This is the core of a robot's mop roller. A sponge sleeve with a 16 mm bore and 386 mm length is glued on it, and both are renewed together. The same piece also runs bare, as the roller that wrings the sponge.

- It slips by hand over two stubs that stay in the machine. Their plugs are 13.42 mm across and 15 mm long, and their shoulders are 386 mm apart.
- At one end a 3 mm cross pin, 3.5 mm from the shoulder, stands out on one side to a radius of 7.9 mm and drives the roller.
- Torque is 1.6 N·m, with peaks of 5 N·m. At the sponge's rim a peak makes 200 N, spread along the length.
- Always wet, with cleaning agent.
- 600 a year, plus spares.

Always wet and bought again as a spare: that points to standard 304 tube, sawn to length. At 16 × 1.5 mm it fits the sponge's bore and stays straight. 200 N spread over it bends it by about 0.4 mm.

The tube's own 13 mm bore is too small and too rough for the plugs, so both ends are reamed to 13.5 mm, 17 mm deep. The plugs then slide in with 0.08 mm of play. The length is 385.4 mm, which leaves 0.6 mm between the shoulders so that the tube never jams.

The pin drives in an open notch, 3.4 mm wide and 6 mm deep, in one wall at one end, which is fitted toward the pin. At 5 N·m the pin presses with 5 / 0.0073 = 680 N on about 3.5 mm² of wall, or 200 MPa. That is near the steel's yield, but only at peaks; the rated torque makes 63 MPa.

The part in CadQuery (millimetres):

```python
"""Roller tube."""

import cadquery as cq

TUBE_D = 16
TUBE_WALL = 1.5
STUB_PLUG = 15
TUBE_SEAT = 13.5
TUBE_FLOAT = 0.6
TUBE_NOTCH = (3.4, 6)
MOP_HALF = 193

half = MOP_HALF

length, (width, depth) = 2 * half - TUBE_FLOAT, TUBE_NOTCH

notch = cq.Workplane("XZ").slot2D(2 * depth, width, 90).extrude(-TUBE_D)

result = (
    cq.Workplane("XY")
    .circle(TUBE_D / 2)
    .circle(TUBE_D / 2 - TUBE_WALL)
    .extrude(length)
    .faces("<Z")
    .workplane(origin=(0, 0, 0))
    .hole(TUBE_SEAT, STUB_PLUG + 2)
    .faces(">Z")
    .workplane(origin=(0, 0, length))
    .hole(TUBE_SEAT, STUB_PLUG + 2)
    .cut(notch)
)
```
